This part carries a painting robot on a plinth 400 mm square; its rear may overhang. Heights run from the plinth, x rearward from the main axis.

- Reducer output, facing down at height 73: pilot 150, eight M10 on 122, 8 mm dowel at x = 61, 42 mm cable sleeve with three M4 on 54. Grease leaves at y = 61.
- Its case, 212 across, hangs above that. A disc 350 across turns at height 155; its 6 mm zeroing pin drops at radius 159.5, 80°.
- Stop post, 22 mm, pressed 34 deep from height 153 at x = 194: up to 22 kN sideways at height 176.
- Connector plate, 134 × 137, at x = 235.4, height 84.5: four M4, 120 × 123. Battery board at x = 174, height 85: four M3, 84 × 44.
- Floor plate, 314 across: twelve M4 on 302.
- Cable clip under the deck, seat facing down at x = -77, height 40: one M4. Earth terminal in the connector box, at x = 174, y = -50, height 40: one M5.

Cables loop underneath. Tilting moment 2,500 N m at worst, twist 1,225 N m; wet paint mist; 300 a year.

The base has to be stiff, and its mass loads no motor, so it is ductile iron. Sand casting suits 300 a year and allows three cores: a well for the reducer, a cable room below it and the connector box.

A drum with a wall of 9.5 to 13.5 mm carries the load down. The deck between the rooms is 11 mm thick and grows to 18 under the reducer's output, which leaves 16 under the spot-faced screw seats.

Four corner pads, 16 mm thick, take eight anchors in 14 mm holes. The foot is then 358 mm square. Under 2,500 N m, tilting about the pads' edge, the worst anchor pulls only about 2 kN. A gusset ties each pad to the drum.

The stop post gets a solid block, 40 deep, in the box's roof. A rib under the deck leads grease to a plug in the drum's side, and two 8 mm holes drain the well. Lands of 1.4 mm at the connector plate's screws set the squeeze of its foam.

CAD program (CadQuery, mm):

```python
"""Base."""

import math
import cadquery as cq

DRAFT = 1.2
LEAD_IN = 0.5
WIDE_FIT = 0.1  # added to seats that are too wide for the boring head
LAND = 1.4
BLEND, SMALL_BLEND = 4, 2  # radii of cast edges and roots
PAST = 25  # by which a cored room runs out of its casting
CLEARANCE = {3: 3.4, 4: 4.5, 5: 5.5, 6: 6.6, 8: 9, 10: 11}
WASHER = {8: (8.4, 16, 1.6), 10: (10.5, 20, 2)}  # ISO 7089, 300 HV: bore, outside, thickness
ZERO_PIN = 6
LINK_FLOOR, LINK_PILOT, SPOT_FACE = 16, 3, 2
LARGE = dict(output=150, end=98, link_bolts=(122, 8, 10), dowel=8, sleeve=(42, 36), sleeve_bolts=(54, 3, 4))
J1_SEAT_Z = 171
DOWEL_SEAT = 9
DOWEL_GRIP = 0.02
GREASE_WAY = 6
FOOT_HALF, FOOT_THICK = 172, 12
PAD_HALF, PAD_FROM, PAD_CLIP, PAD_THICK = 179, 102, 134, 16
ANCHOR_D, ANCHOR_AT, ANCHOR_SEAT = 14, (162, 120), (24, 1)
DRUM_R, DRUM_TOP, DRUM_WALL, DRUM_TAPER = 168, 153, 9, 4
GUSSET_FOOT, GUSSET_TOP, GUSSET_THICK = 197, 108, 9
DECK_THICK, FLOOR_OPENING, FLOOR_RECESS = 11, 284, (316, 7)
FLOOR_BOLTS = (302, 12, 4)
BOX_END = 234
BOX_HALF = 67
BOX_BOTTOM = 16
BOX_WALL = 7
BOX_BLEND = 6
BOX_WINDOW, BOX_SCREWS, BOX_LAND, EARTH_AT = (76, 23.5, 54.5), (60, 61.5), 7, (-50, 40)
POST_X = 194
POST_D = 22
POST_SEAT = 34
POST_BLOCK = (36, 40)
DRAIN_D, DRAIN_Z, DRAIN_ANGLES = 8, 70.5, (65, 115)
GREASE_Z, GREASE_STEP, GREASE_RIB, J1_ZERO = 57, 56, (16, 49), (159.5, 80)
BOARD_BOLTS = (84, 44)
BOARD_X = 174
BOARD_Z = 85
CLIP_BAND = 1.5
CLIP_TAB = 7
BASE_RUN_Z, BASE_CLIP = 24, (-100, 29)  # place, bore
SLOPE = math.tan(math.radians(DRAFT))


def polar(r, angle):
    return r * math.cos(math.radians(angle)), r * math.sin(math.radians(angle))


def circle_of(d, count):
    """Spots on a bolt circle, half a step off the x axis."""
    step = 360 / count
    return [polar(d / 2, step / 2 + k * step) for k in range(count)]


def four(x, y):
    return [(x, y), (-x, y), (-x, -y), (x, -y)]


def above(z, x=0):
    """A level workplane that looks up."""
    return cq.Workplane("XY", origin=(x, 0, z))


def below(z, x=0):
    """A level workplane that looks down."""
    return cq.Workplane(cq.Plane((x, 0, z), (1, 0, 0), (0, 0, -1)))


def radial(r, angle, z):
    """A workplane that looks away from the z axis."""
    return cq.Workplane(cq.Plane((*polar(r, angle), z), (0, 0, 1), (*polar(1, angle), 0)))


def wrap(circles, z, grow=0):
    """The outline at height z of a band laid anticlockwise round circles (x, y, r)."""
    rings = [(cq.Vector(x, y, z), r + grow) for x, y, r in circles]
    normals = [
        math.atan2((b - a).y, (b - a).x) - math.acos((r - s) / (b - a).Length)
        for (a, r), (b, s) in zip(rings, rings[1:] + rings[:1])
    ]

    def spot(k, angle):
        return rings[k][0] + cq.Vector(math.cos(angle), math.sin(angle), 0) * rings[k][1]

    edges = []
    for k in range(len(rings)):
        first, last = normals[k - 1], normals[k]
        sweep = (last - first) % math.tau
        edges.append(cq.Edge.makeThreePointArc(spot(k, first), spot(k, first + sweep / 2), spot(k, last)))
        edges.append(cq.Edge.makeLine(spot(k, last), spot((k + 1) % len(rings), last)))
    return cq.Wire.assembleEdges(edges)


def corners(points, radius):
    """The circles that round a convex anticlockwise polygon."""
    circles = []
    for before, here, after in zip(points[-1:] + points, points, points[1:] + points[:1]):
        a = (cq.Vector(*here) - cq.Vector(*before)).normalized()
        b = (cq.Vector(*after) - cq.Vector(*here)).normalized()
        centre = cq.Vector(*here) - (a + b).cross(cq.Vector(0, 0, 1)) * (radius / (1 + a.dot(b)))
        circles.append((centre.x, centre.y, radius))
    return circles


def oblong(x0, x1, y0, y1):
    return [(x0, y0), (x1, y0), (x1, y1), (x0, y1)]


def stack(*outlines):
    """A body with straight flanks through outlines."""
    return cq.Workplane(obj=cq.Solid.makeLoft(list(outlines), True))


def drafted(circles, z0, z1):
    """A body on a wrapped outline at z0 that narrows by the draft toward z1."""
    return stack(wrap(circles, z0), wrap(circles, z1, -abs(z1 - z0) * SLOPE))


def boss(face, spots, d, length):
    """Round bosses, d across at their face, with draft toward their root."""
    cone = cq.Solid.makeCone(d / 2, d / 2 + length * SLOPE, length, cq.Vector(0, 0, 0), cq.Vector(0, 0, -1))
    return face.pushPoints(spots).eachpoint(lambda loc: cone.moved(loc), True)


def spin(points):
    """Revolves a half section (r, z) about the z axis."""
    return cq.Workplane("XZ").polyline(points).close().revolve(360, (0, 0, 0), (0, 1, 0))


def bore(face, d, depth):
    """The tool for a bore with its lead-in."""
    lead_in = cq.Solid.makeCone(d / 2 + LEAD_IN, d / 2 - LEAD_IN, 2 * LEAD_IN, face.plane.origin, -face.plane.zDir)
    return face.circle(d / 2).extrude(-depth).union(cq.Workplane(obj=lead_in))


def blended(one, other, radius):
    """Two bodies joined, with a fillet along the seam between them."""

    def touches(edge, body):
        return cq.Vertex.makeVertex(*edge.positionAt(0.5).toTuple()).distance(body.val()) < 0.01

    return one.union(other).edges().filter(lambda e: touches(e, one) and touches(e, other)).fillet(radius)


DECK_Z = J1_SEAT_Z - LARGE["end"]
DECK_UNDER = DECK_Z - LINK_FLOOR - SPOT_FACE
BOX_HEIGHT = DRUM_TOP - BOX_BOTTOM
BOX_FACE = cq.Workplane("YZ", origin=(BOX_END, 0, (BOX_BOTTOM + DRUM_TOP) / 2))
BOARD_SEAT = cq.Workplane("YZ", origin=(BOARD_X, 0, BOARD_Z))
BOARD_SPOTS = four(BOARD_BOLTS[0] / 2, BOARD_BOLTS[1] / 2)
EARTH_SEAT = cq.Workplane("YZ", origin=(BOARD_X, *EARTH_AT))
CLIP_REACH = BASE_CLIP[1] / 2 + CLIP_BAND
CLIP_X, CLIP_Z = BASE_CLIP[0] + CLIP_REACH + CLIP_TAB, BASE_RUN_Z + CLIP_REACH


def base_corner():
    """An anchor pad and its gusset, blended into the drum."""
    pad = corners([(PAD_HALF - 32, PAD_FROM - 22), (PAD_HALF, PAD_FROM), (PAD_HALF, PAD_CLIP), (PAD_CLIP, PAD_HALF),
                   (PAD_FROM, PAD_HALF), (PAD_FROM - 22, PAD_HALF - 32), (PAD_FROM - 22, PAD_FROM)], 10)

    def gusset(reach, half, z):
        return wrap(corners(oblong(DRUM_R - 15, reach, -half, half), 2.4), z)

    drum = spin([(0, -1), (2 * DRUM_R, -1), (2 * DRUM_R, PAD_THICK), (DRUM_R - 0.8, PAD_THICK),
                 (DRUM_R - DRUM_TAPER - 0.8, DRUM_TOP - 1), (0, DRUM_TOP - 1)])
    drum = drum.edges(cq.selectors.RadiusNthSelector(1)).fillet(BLEND + 1)
    rib = stack(
        gusset(GUSSET_FOOT, GUSSET_THICK / 2, FOOT_THICK),
        gusset(DRUM_R - 5, GUSSET_THICK / 2 - 1.7, GUSSET_TOP),
    ).rotate((0, 0, 0), (0, 0, 1), 45)
    return blended(drum, rib, BLEND - 1).intersect(
        stack(wrap(pad, 0), wrap(pad, PAD_THICK - 1.5, -0.3), wrap(pad, PAD_THICK, -1.8), wrap(pad, DRUM_TOP, -6))
    )


def base_box():
    """The connector box, blended into the drum."""
    lean = DRUM_TAPER / (DRUM_TOP - PAD_THICK)
    drum = spin([(0, 0), (DRUM_R - 0.8 + PAD_THICK * lean, 0),
                 (DRUM_R - DRUM_TAPER - 0.8 - PAST * lean, DRUM_TOP + PAST), (0, DRUM_TOP + PAST)])
    drum = drum.rotate((0, 0, 0), (0, 0, 1), 180)
    block = BOX_FACE.rect(2 * BOX_HALF, BOX_HEIGHT).extrude(DRUM_R - 22 - BOX_END).edges("|X").fillet(4)
    return blended(drum, block, BOX_BLEND).intersect(
        above(0, DRUM_R / 2).box(BOX_END + PAST - DRUM_R / 2, 2 * PAD_FROM, DRUM_TOP, centered=(False, True, False))
    )


def base_skin():
    a, b = FOOT_HALF, PAD_CLIP
    foot = corners([(a, b), (b, a), (-b, a), (-a, b), (-a, -b), (-b, -a), (b, -a), (a, -b)], 5)
    drum = spin([(0, 1), (DRUM_R + 3.4, 1), (DRUM_R + 3, FOOT_THICK + 0.5), (DRUM_R + 1, FOOT_THICK + 2.5),
                 (DRUM_R, PAD_THICK + 3), (DRUM_R - DRUM_TAPER, DRUM_TOP), (0, DRUM_TOP)])
    corner = base_corner()
    pads = cq.Workplane().newObject([corner.rotate((0, 0, 0), (0, 0, 1), angle).val() for angle in range(0, 360, 90)])
    return (
        drafted(foot, 0, FOOT_THICK)
        .faces(">Z").edges().fillet(SMALL_BLEND)
        .union(drum)
        .union(pads)
        .union(base_box())
    )


def base_rooms():
    inside = DRUM_R - DRUM_WALL - DRUM_TAPER
    deck_top, pad_r = DECK_UNDER + DECK_THICK, LARGE["output"] / 2 + 8
    well = spin([(0, DECK_Z + LINK_PILOT), (pad_r, DECK_Z + LINK_PILOT), (pad_r + 10, deck_top), (inside - 6, deck_top),
                 (inside - 2, deck_top + 4), (inside, DRUM_TOP + PAST), (0, DRUM_TOP + PAST)])

    grease_rib = corners(oblong(-GREASE_RIB[0] / 2, GREASE_RIB[0] / 2, LARGE["link_bolts"][0] / 2 - 12, DRUM_R), 4)
    cellar = (
        spin([(0, -PAST), (FLOOR_OPENING / 2, -PAST), (FLOOR_OPENING / 2, PAD_THICK), (inside + 3, PAD_THICK),
              (inside + 2, DECK_UNDER - 4), (inside - 2, DECK_UNDER), (0, DECK_UNDER)])
        .cut(boss(below(CLIP_Z, CLIP_X), [(0, 0)], 14, DECK_UNDER + 1 - CLIP_Z))
        .cut(drafted(grease_rib, DECK_UNDER + 1, GREASE_RIB[1]))
    )

    post_block = [(DRUM_R - 20, 0, POST_BLOCK[0] / 2), (POST_X, 0, POST_BLOCK[0] / 2 + 1)]
    window = (
        cq.Workplane("YZ", origin=(inside - 14, 0, 0))
        .center(3, (BOX_WINDOW[1] + BOX_WINDOW[2]) / 2)
        .rect(BOX_WINDOW[0] - 6, BOX_WINDOW[2] - BOX_WINDOW[1])
        .extrude(30)
        .edges("|X").fillet(8)
    )
    box = (
        BOX_FACE.workplane(offset=PAST)
        .rect(2 * (BOX_HALF - BOX_WALL), BOX_HEIGHT - 2 * BOX_WALL)
        .extrude(DRUM_R - 20 - BOX_END - PAST)
        .edges("|X").fillet(4)
        .cut(cq.Workplane().circle(DRUM_R - 2).extrude(DRUM_TOP))
        .cut(boss(BOX_FACE, four(*BOX_SCREWS), 13, BOX_END - DRUM_R + 20))
        .cut(boss(BOARD_SEAT, BOARD_SPOTS, 9, 22))
        .cut(boss(EARTH_SEAT, [(0, 0)], 12, 22))
        .cut(drafted(post_block, DRUM_TOP, DRUM_TOP - POST_BLOCK[1]))
        .union(window)
    )
    return well, cellar, box


def link_holes(base):
    """What a link needs to sit on a cycloidal reducer's output. Screws in the jack holes push it off its pilot."""
    bolts_d, bolts, screw = LARGE["link_bolts"]
    sleeve_d, sleeve_bolts, sleeve_screw = LARGE["sleeve_bolts"]
    through = LINK_FLOOR + SPOT_FACE
    return (
        base
        # output pilot, sleeve seat and sleeve way
        .cut(bore(above(DECK_Z + LINK_PILOT), LARGE["output"] + WIDE_FIT, LINK_PILOT))
        .cut(bore(below(DECK_UNDER), sleeve_d + 12, SPOT_FACE))
        .cut(bore(below(DECK_Z - LINK_FLOOR), LARGE["sleeve"][0], LINK_FLOOR))
        # output screws
        .copyWorkplane(below(DECK_UNDER))
        .pushPoints(circle_of(bolts_d, bolts))
        .cboreHole(CLEARANCE[screw], WASHER[screw][1] + 1, SPOT_FACE, through)
        # jack screws
        .copyWorkplane(below(DECK_UNDER))
        .pushPoints(circle_of(bolts_d, 4))
        .hole(8, through)
        # dowel
        .copyWorkplane(above(DECK_Z))
        .pushPoints([(bolts_d / 2, 0)])
        .hole(LARGE["dowel"] - DOWEL_GRIP, DOWEL_SEAT)
        # sleeve screws
        .copyWorkplane(below(DECK_Z - LINK_FLOOR))
        .pushPoints(circle_of(sleeve_d, sleeve_bolts))
        .hole(sleeve_screw, 9)
    )


def grease_holes(base):
    """The grease that has passed through the J1 reducer leaves along a rib under the deck, by a plug in the drum's side."""
    port_y = LARGE["link_bolts"][0] / 2
    return (
        base
        .copyWorkplane(radial(DRUM_R - 1, 90, GREASE_Z)).hole(8, 14)
        .copyWorkplane(radial(DRUM_R - 1, 90, GREASE_Z)).hole(GREASE_WAY + 0.5, GREASE_STEP)
        .copyWorkplane(radial(DRUM_R - 1 - GREASE_STEP, 90, GREASE_Z)).hole(GREASE_WAY, DRUM_R - 1 - GREASE_STEP - port_y)
        .copyWorkplane(above(DECK_Z))
        .pushPoints([(0, port_y)])
        .hole(GREASE_WAY + 2, DECK_Z - GREASE_Z + GREASE_WAY / 2 + 0.5)
    )


def make_base():
    base = base_skin()
    for room in base_rooms():
        base = base.cut(room)
    # the lands round the cover's screws, which stop it over its soft gasket
    base = base.union(BOX_FACE.pushPoints(four(*BOX_SCREWS)).circle(BOX_LAND / 2).extrude(LAND))
    base = grease_holes(link_holes(base))
    for angle in DRAIN_ANGLES:
        base = base.copyWorkplane(radial(DRUM_R - 1, angle, DRAIN_Z)).hole(DRAIN_D, 20)
    return (
        base
        # floor recess and post seat
        .cut(bore(below(0), *FLOOR_RECESS))
        .cut(bore(above(DRUM_TOP, POST_X), POST_D, POST_SEAT))
        # zero hole
        .copyWorkplane(above(DRUM_TOP))
        .pushPoints([polar(*J1_ZERO)])
        .hole(ZERO_PIN, 10)
        # anchors
        .copyWorkplane(above(PAD_THICK))
        .pushPoints(four(*ANCHOR_AT) + four(*ANCHOR_AT[::-1]))
        .cboreHole(ANCHOR_D, *ANCHOR_SEAT, PAD_THICK)
        # floor screws
        .copyWorkplane(below(FLOOR_RECESS[1]))
        .pushPoints(circle_of(*FLOOR_BOLTS[:2]))
        .hole(FLOOR_BOLTS[2], PAD_THICK - FLOOR_RECESS[1])
        # plate screws
        .copyWorkplane(BOX_FACE.workplane(offset=LAND))
        .pushPoints(four(*BOX_SCREWS))
        .hole(4, 10)
        # board screws
        .copyWorkplane(BOARD_SEAT)
        .pushPoints(BOARD_SPOTS)
        .hole(3, 8)
        # earth screw
        .copyWorkplane(EARTH_SEAT)
        .hole(5, 9)
        # clip screw
        .copyWorkplane(below(CLIP_Z, CLIP_X))
        .hole(4, 9)
    )


result = make_base()
```
